Design the motor gear for the base axis of a welding robot. All heights are from the motor's mounting face.

- Motor shaft: 19 mm, shoulder at 7 mm, end at 35.5 mm, tapped M6. It has a 6 mm wide key from 10 to 34 mm that stands 2.5 mm proud.
- Mating wheel: 140 straight teeth, module 1.5, 20° pressure angle, centre distance 123 mm. Its teeth lie between 20.75 and 34.75 mm.
- The motor's mounting plate reaches up to 12 mm and has a 44 mm hole round the shaft.

Peak torque is 17.4 Nm, reversing, at up to 4,290 rpm. The gear runs in oil in a closed room. It must come off forward without unbolting the motor. Build rate: 1,500 robots a year, one gear in each.

The centre distance fixes the teeth: 2 × 123 / 1.5 − 140 = 24. The pitch diameter is 36 mm, so the peak tooth force is 17.4 / 0.018 = 967 N. Over the wheel's 14 mm face, with a form factor of about 2.7, that is roughly 125 MPa of bending. Reversing load at this speed calls for hard flanks, hence 16MnCr5: turned, broached, hobbed and case-hardened, with the bore ground afterwards.

A 30 mm hub, 13 mm long, lifts the teeth to the wheel. They are 16 mm wide and overlap it at both ends, so small axial errors cost no contact. The hub leaves 2.8 mm of steel over the keyway.

The whole gear is 29 mm long and ends 0.5 mm beyond the shaft. A plate under the end screw therefore presses on the gear and not on the shaft. The 39 mm tip diameter stays below the plate's 44 mm hole.

CAD program (FreeCAD, mm):

```python
"""J1 pinion. Its hub stands on the shaft's shoulder at z = 0, which is 7 mm above the motor's mounting face."""

import math
import FreeCAD as App
import Part
from FreeCAD import Vector

BACKLASH = 0.05  # of the module, on each gear
KEY = (6, 2.5)  # DIN 6885 for the 19 mm shaft: width, height above it
MODULE, TEETH, FACE, BORE, HUB, HUB_H = 1.5, 24, 16, 19, 30, 13


def polar(radius, angle):
    return Vector(radius * math.cos(math.radians(angle)), radius * math.sin(math.radians(angle)), 0)


def turned(profile):
    """Revolves (radius, height) points about the z axis."""
    points = [Vector(r, 0, z) for r, z in profile]
    return Part.Face(Part.makePolygon(points + points[:1])).revolve(Vector(0, 0, 0), Vector(0, 0, 1), 360)


def flank(module, teeth, backlash):
    """Radius and half angle (degrees) of an involute tooth: at the root, and at three places up its flank."""
    pitch, pressure = module * teeth / 2, math.radians(20)
    base, root, tip = pitch * math.cos(pressure), pitch - 1.25 * module, pitch + module
    involute = lambda a: math.tan(a) - a
    half = lambda r: math.degrees((math.pi * module / 2 - backlash) / (2 * pitch) + involute(pressure) - involute(math.acos(min(base / r, 1))))
    low = max(base, root)
    return [(r, half(r)) for r in (root, low, (low + tip) / 2, tip)]


def gear_face():
    shape, step, edges = flank(MODULE, TEETH, BACKLASH * MODULE), 360 / TEETH, []
    for k in range(TEETH):
        up, down = [polar(r, k * step - a) for r, a in shape], [polar(r, k * step + a) for r, a in shape]
        edges += [
            Part.makeLine(up[0], up[1]),
            Part.Arc(up[1], up[2], up[3]).toShape(),
            Part.makeLine(up[3], down[3]),
            Part.Arc(down[3], down[2], down[1]).toShape(),
            Part.makeLine(down[1], down[0]),
            Part.makeLine(down[0], polar(shape[0][0], (k + 1) * step - shape[0][1])),
        ]
    return Part.Face(Part.Wire(edges))


def spur_gear():
    height = HUB_H + FACE
    toothed = gear_face().extrude(Vector(0, 0, FACE)).translated(Vector(0, 0, HUB_H))

    lead = 0.2  # lead-in chamfer
    hub = turned([(0, 0), (HUB / 2 - lead, 0), (HUB / 2, lead), (HUB / 2, HUB_H), (0, HUB_H)])

    lead = 0.3
    bore = turned([
        (0, 0), (BORE / 2 + lead, 0), (BORE / 2, lead),
        (BORE / 2, height - lead), (BORE / 2 + lead, height), (0, height),
    ])

    keyway_reach = BORE / 2 + KEY[1] + 0.2
    keyway = Part.makeBox(keyway_reach, KEY[0], height, Vector(0, -KEY[0] / 2, 0))

    return toothed.fuse(hub).removeSplitter().cut(bore).cut(keyway).removeSplitter()


result = spur_gear()
Part.show(result)
```
